This is the highest point of a floor robot: a small lid on a clear infrared lens. It keeps dust out of the lens and is the first thing to scrape under a low sofa.

The lens is round, 20 mm across, and its top face is 80.2 mm above the floor. In that face is a hollow cone, 9.2 mm wide at the top and narrowing at 45 degrees to a point 4.6 mm down. The cone's surface works as a mirror only while air lies against it, so nothing may touch or wet it. The flat ring around the cone is yours to sit on.

Stay below 84 mm. A sofa's edge can push sideways with up to 20 N. We build 100,000 robots a year, one cap each.

The cap must sit centred on the lens without touching its cone. I make it a disc of 20.6 mm, 1.8 thick, so it ends at 82 mm and overhangs the lens by 0.3, which hides the joint.

A low ring underneath dips 0.7 mm into the cone. Its outer side slopes at the same 45 degrees and keeps 0.1 mm away in radius, so it centres the cap while air stays on the mirror. The rest of the cone below it is untouched.

The cap is bonded to the flat ring of the lens, with so little glue that once pressed it covers only a band from 14 to 18 mm across. Glue that reached the cone's edge would creep into the 0.1 mm gap and wet the mirror. That band has π/4 x (18² − 14²) = 101 mm², so 20 N sideways is only 0.2 MPa on the glue. The top edge is rounded by 0.8 mm to slide under upholstery. Injection moulded ABS is enough for this load and takes the colour of the housing around it.

The model, in build123d:

```python
"""Beacon cap."""

from build123d import *

ADD = Mode.ADD
HEIGHT = 82
BEACON_D = 20
CAP_T = 1.8
CONE_R = 4.6


def outline(points, r=0):
    """A polygon with corners of radius r; a third number gives a corner its own radius."""
    corners = [p[:2] for p in points]
    area = sum(a[0] * b[1] - b[0] * a[1] for a, b in zip(corners, corners[1:] + corners[:1]))
    with BuildSketch() as sketch:
        Polygon(*(corners if area > 0 else corners[::-1]), align=None)
        for point in points:
            if radius := point[2] if len(point) > 2 else r:
                fillet(sketch.vertices().sort_by_distance((*point[:2], 0))[0], radius)
    return sketch.sketch


def turned(shape, angle, at=(0, 0)):
    return Pos(*at) * Rot(0, 0, angle) * shape


def spun(profile, a0=0, a1=360, at=(0, 0)):
    """The solid that a profile of (radius, z) sweeps about an upright axis."""
    section = Plane.XZ * outline(profile)
    with BuildPart() as tool:
        revolve(section, Axis.Z, a1 - a0)
    return turned(tool.part, a0, at)


def lathe(profile, a0=0, a1=360, at=(0, 0), mode=ADD):
    add(spun(profile, a0, a1, at), mode=mode)


r, under = BEACON_D / 2, HEIGHT - CAP_T
with BuildPart() as cap:
    spigot = [(CONE_R - 1.7, under), (CONE_R - 1.6, under - 0.7), (CONE_R - 0.8, under - 0.7), (CONE_R - 0.1, under)]
    lathe([(0, under), *spigot, (r + 0.3, under), (r + 0.3, HEIGHT, 0.8), (0, HEIGHT)])

result = cap.part
```
